A lit sign stands level on the sloping plastic roof of a vehicle. This part fills the gap between them.

Datum: the lead's hole in the roof, on the roof's surface.
- There the roof rises 9.6° toward the rear. It is straight across for 350 mm. Along the vehicle it is slightly crowned: within 32 mm of the datum it falls up to 0.5 mm below that slope.
- The sign's flat acrylic base, 333 mm across and 85 mm along the vehicle, must lie level, its underside 9.5 mm above the datum.
- The sign's lead comes up through an 8 mm hole in the roof and goes on through the base, straight above.
- Everything is glued; no screws through the roof.
- Someone may push the sign with 100 N, 150 mm above the roof.
- Rain and sun. It is seen from the side, under the sign's edge.
- 200 a year.

The gap is a wedge: about 15 mm at the front and 4 mm at the rear over a depth of 64 mm. A solid block fills it without ribs, and gives glue on its whole top and bottom. Its underside is flat and the roof is crowned, so the glue there is 0.1 mm thick at the middle and up to 0.6 mm at the front edge. It must be a gap-filling one, such as a two-part methacrylate, spread over the whole underside, which also keeps rain from the lead's hole.

The push decides the footprint. It gives 100 N × 150 mm = 15 N m. On a bond 250 mm across and 64 mm along, the edge stress is 15,000 / (250 × 64² / 6) = 0.09 MPa, which is little for a glued plastic joint. At 250 mm the block stays on the straight part of the roof. It also stands back under the sign's base on all sides, so little of it shows.

ABS glues well to the plastics on both sides. The block is sawn from black bar, its underside is milled to the slope on an angle plate, and an 8 mm hole is drilled upright through the middle for the lead.

The model, in FreeCAD:

```python
"""Sign foot. x is across the vehicle, y toward its rear, z up. The origin is on top of the sign's 3 mm base, 12.5 mm straight above the datum on the roof."""

import FreeCAD as App
import Part
from FreeCAD import Vector

WALL = 3
SIGN_WEDGE = (250, 64)


def sign_wedge():
    """The section (y, z) of the wedge that levels the sign on the roof."""
    half = SIGN_WEDGE[1] / 2
    under = [(-half, -17.71), (half, -7.21)]
    return [*under, (half, -WALL), (-half, -WALL)]


points = [Vector(-SIGN_WEDGE[0] / 2, y, z) for y, z in sign_wedge()]
foot = Part.Face(Part.makePolygon([*points, points[0]])).extrude(Vector(SIGN_WEDGE[0], 0, 0))
foot = foot.cut(Part.makeCylinder(8 / 2, 20, Vector(0, 0, 0), Vector(0, 0, -1)))

result = foot
Part.show(result)
```
